- The back of a grill handle, the half that lies in the palm.
- Datum: the hot sheet's face under the middle of the handle; heights are from there.
- Bracket: stainless strip 14 x 2, standing up at both ends, 102 over the outsides. At the top its ends turn in by 14 mm, undersides at 57.
- Finger rest: the handle's lower half, closing against this piece at height 57. It is 72.5 long there, with heels 16 wide out to 47 either side of the centre.
- Fastening: one 3.5 x 13 tapping screw, head 6.6, driven from the palm side into a post on the finger rest, 7.5 across with its top at 61.
- Pull of 50 N; fingers need 30 mm over the sheet.
- Warm bracket, rain and grease.
- 150,000 a year.

Glass-filled nylon, PA6-GF30, is stiff and stands the warm strip, and injection moulding gives the hand shape and the pockets in one shot. The shell is 137 mm long and 26 wide, and crowns at height 70.

A socket at each end comes down over the bracket's corner to 39.5, so fingers don't touch the strip's upper part and still have over 30 mm. The pockets have 0.25 mm of play a side. Ribs inside come down onto the bracket's turned-in ends, which the finger rest holds from below.

The screw head sits at 63 in a 9 mm recess, out of the palm, with 2 mm of plastic between it and the post. The crown and the long sides between the sockets are 2.4 mm and ribs 1.4, to limit sink marks. The sockets depart from that: their end walls grow from 2.6 mm at the mouth to 3.0 under the crown, where a faint sink mark is likely, and beside the tips of the finger rest's heels their cheeks thin from 2.3 mm at the seam to 1.2 at the mouth. Apart from the short screw hole the walls are drafted, so a two-plate mould will do. The sharp corners inside are a weak spot.

CAD program (FreeCAD, mm):

```python
"""Grip shell. The grip's back, with a socket at each end that sits over a corner of the bracket."""

from math import radians, sqrt, tan

import FreeCAD as App
import Part
from FreeCAD import Vector

DRAFT = 1
BRACKET_L, BRACKET_W, BRACKET_T = 102, 14, 2
BRACKET_R = 2  # the strip's least bend radius
SOCKET_Z, SEAM_Z, CROWN_Z, ARCH_Z, HEEL_Z = 39.5, 57, 70, 54.5, 42
GRIP_W, GRIP_SIDE_R, GRIP_END_R, GRIP_EDGE_R, CROWN_ALONG_R, CROWN_ACROSS_R = 26, 450, 9, 5.5, 480, 20
ARCH_X, SEAM_X, SOCKET_IN, SOCKET_OUT, CHEEK_X, CHEEK_TAPER, RECESS_D = 28, 36.5, 41.5, 54, 65, 3, 9
HEEL_W = 16
GRIP_WALL, GRIP_PLAY, GRIP_RIB, GRIP_RIB_X = 2.4, 0.25, 1.4, 44
HEEL_X = BRACKET_L / 2 - BRACKET_T - BRACKET_R
SEAT_Z = 63
POST_Z = 61
SCREW_HOLE = 3.9


def grip_plan(z, wall=0):
    """The grip's outline, laid at z: two long arcs and round ends."""
    side_y = GRIP_SIDE_R - GRIP_W / 2
    end_x = sqrt((GRIP_SIDE_R - GRIP_END_R) ** 2 - side_y**2)
    # where the long arcs run into the round ends
    k = (GRIP_SIDE_R - wall) / (GRIP_SIDE_R - GRIP_END_R)
    x, y = end_x * k, side_y * (k - 1)
    tip, half_w = end_x + GRIP_END_R - wall, GRIP_W / 2 - wall
    arcs = [
        Part.Arc(Vector(x, -y, z), Vector(tip, 0, z), Vector(x, y, z)),
        Part.Arc(Vector(x, y, z), Vector(0, half_w, z), Vector(-x, y, z)),
        Part.Arc(Vector(-x, y, z), Vector(-tip, 0, z), Vector(-x, -y, z)),
        Part.Arc(Vector(-x, -y, z), Vector(0, -half_w, z), Vector(x, -y, z)),
    ]
    return Part.Wire([arc.toShape() for arc in arcs])


def drafted_grip(z, wall=0, angle=DRAFT):
    """The grip's outline, drawn from the seam to z, narrowing by the draft angle."""
    inset = abs(z - SEAM_Z) * tan(radians(angle))
    wires = [grip_plan(SEAM_Z, wall), grip_plan(z, wall + inset)]
    return Part.makeLoft(wires, True, True)


def grip_back(wall=0):
    """The crowned back of the grip, above the seam; with wall, the room inside it."""
    axis_z = CROWN_Z - CROWN_ALONG_R
    circle = Part.makeCircle(CROWN_ACROSS_R - wall)
    # the circle starts at its side, which keeps the seam line off the crown
    circle.Placement = App.Placement(
        Vector(0, 0, CROWN_Z - CROWN_ACROSS_R),
        App.Rotation(Vector(0, 1, 0), Vector(0, 0, 1), Vector(1, 0, 0)),
    )
    crown = Part.Face(Part.Wire([circle])).revolve(Vector(0, 0, axis_z), Vector(0, 1, 0), 30)
    crown.rotate(Vector(0, 0, axis_z), Vector(0, 1, 0), -15)
    back = drafted_grip(CROWN_Z + 1, wall).common(crown)
    edges = [e for f in back.Faces if isinstance(f.Surface, Part.Toroid) for e in f.Edges]
    return back.makeFillet(GRIP_EDGE_R - wall, edges)


def across_grip(sides):
    """A prism across the grip from its sides in x and z: two points make a line, three a bezier."""
    edges = []
    for side in sides:
        points = [Vector(x, GRIP_W, z) for x, z in side]
        if len(points) == 2:
            edges.append(Part.makeLine(points[0], points[1]))
        else:
            curve = Part.BezierCurve()
            curve.setPoles(points)
            edges.append(curve.toShape())
    return Part.Face(Part.Wire(edges)).extrude(Vector(0, -2 * GRIP_W, 0))


def finger_arch(wall=0):
    """The opening for the hand between the two sockets, wider by wall."""
    x, z = SOCKET_IN + wall, ARCH_Z + wall
    return across_grip(
        [
            [(x, SOCKET_Z), (x - 0.5, z), (ARCH_X, z)],
            [(ARCH_X, z), (-ARCH_X, z)],
            [(-ARCH_X, z), (0.5 - x, z), (-x, SOCKET_Z)],
            [(-x, SOCKET_Z), (x, SOCKET_Z)],
        ]
    )


def room(length, width, x=0):
    inset = (CROWN_Z - SOCKET_Z) * tan(radians(DRAFT / 2))
    wires = []
    for z, d in ((SOCKET_Z, 0), (CROWN_Z, inset)):
        a, b = length / 2 - d, width / 2 - d
        wires.append(
            Part.makePolygon(
                [
                    Vector(x - a, -b, z),
                    Vector(x + a, -b, z),
                    Vector(x + a, b, z),
                    Vector(x - a, b, z),
                    Vector(x - a, -b, z),
                ]
            )
        )
    return Part.makeLoft(wires, True, True)


def shell_hollow():
    """The room under the shell, between its cheeks, end walls, ribs and screw well"""
    play = 2 * GRIP_PLAY + 2 * (SEAM_Z - SOCKET_Z) * tan(radians(DRAFT / 2))
    end_x = SOCKET_OUT + GRIP_W / 2
    rooms = room(2 * SEAM_X + play, 2 * GRIP_W).multiFuse(
        [
            room(2 * HEEL_X + play, HEEL_W + play),
            room(BRACKET_L + play, BRACKET_W + play),
            room(GRIP_W, BRACKET_W + play, end_x),
            room(GRIP_W, BRACKET_W + play, -end_x),
        ]
    ).removeSplitter()

    rib_z = SEAM_Z + BRACKET_T
    foot = GRIP_RIB / 2
    head = foot + (CROWN_Z - rib_z) * tan(radians(DRAFT))
    rib_plan = Part.makePolygon(
        [
            Vector(GRIP_RIB_X - foot, GRIP_W / 2, rib_z),
            Vector(GRIP_RIB_X + foot, GRIP_W / 2, rib_z),
            Vector(GRIP_RIB_X + head, GRIP_W / 2, CROWN_Z),
            Vector(GRIP_RIB_X - head, GRIP_W / 2, CROWN_Z),
            Vector(GRIP_RIB_X - foot, GRIP_W / 2, rib_z),
        ]
    )
    rib = Part.Face(rib_plan).extrude(Vector(0, -GRIP_W, 0))
    well_r = RECESS_D / 2 + GRIP_RIB
    well_h = CROWN_Z - POST_Z
    well = Part.makeCone(well_r, well_r + well_h * tan(radians(DRAFT)), well_h, Vector(0, 0, POST_Z))
    below = Part.makeBox(
        GRIP_SIDE_R, GRIP_SIDE_R, SEAM_Z, Vector(-GRIP_SIDE_R / 2, -GRIP_SIDE_R / 2, 0)
    )
    return (
        grip_back(GRIP_WALL)
        .fuse(below)
        .common(rooms)
        .cut(rib)
        .cut(rib.mirror(Vector(0, 0, 0), Vector(1, 0, 0)))
        .cut(well)
    )


cheeks = across_grip(
    [
        [(SOCKET_OUT + 0.1, HEEL_Z), (SOCKET_OUT + 0.6, ARCH_Z), (CHEEK_X, SEAM_Z)],
        [(CHEEK_X, SEAM_Z), (-CHEEK_X, SEAM_Z)],
        [(-CHEEK_X, SEAM_Z), (-SOCKET_OUT - 0.6, ARCH_Z), (-SOCKET_OUT - 0.1, HEEL_Z)],
        [(-SOCKET_OUT - 0.1, HEEL_Z), (-SOCKET_OUT, SOCKET_Z)],
        [(-SOCKET_OUT, SOCKET_Z), (SOCKET_OUT, SOCKET_Z)],
        [(SOCKET_OUT, SOCKET_Z), (SOCKET_OUT + 0.1, HEEL_Z)],
    ]
)
recess_h = CROWN_Z + 1 - SEAT_Z
recess = Part.makeCone(
    RECESS_D / 2 - recess_h * tan(radians(DRAFT)), RECESS_D / 2, recess_h, Vector(0, 0, SEAT_Z)
)
screw_hole = Part.makeCylinder(SCREW_HOLE / 2, CROWN_Z)

shell = (
    drafted_grip(SOCKET_Z, angle=CHEEK_TAPER)
    .common(cheeks)
    .fuse(grip_back())
    .cut(finger_arch())
    .cut(shell_hollow())
    .cut(recess)
    .cut(screw_hole)
)

result = shell.removeSplitter()
Part.show(result)
```
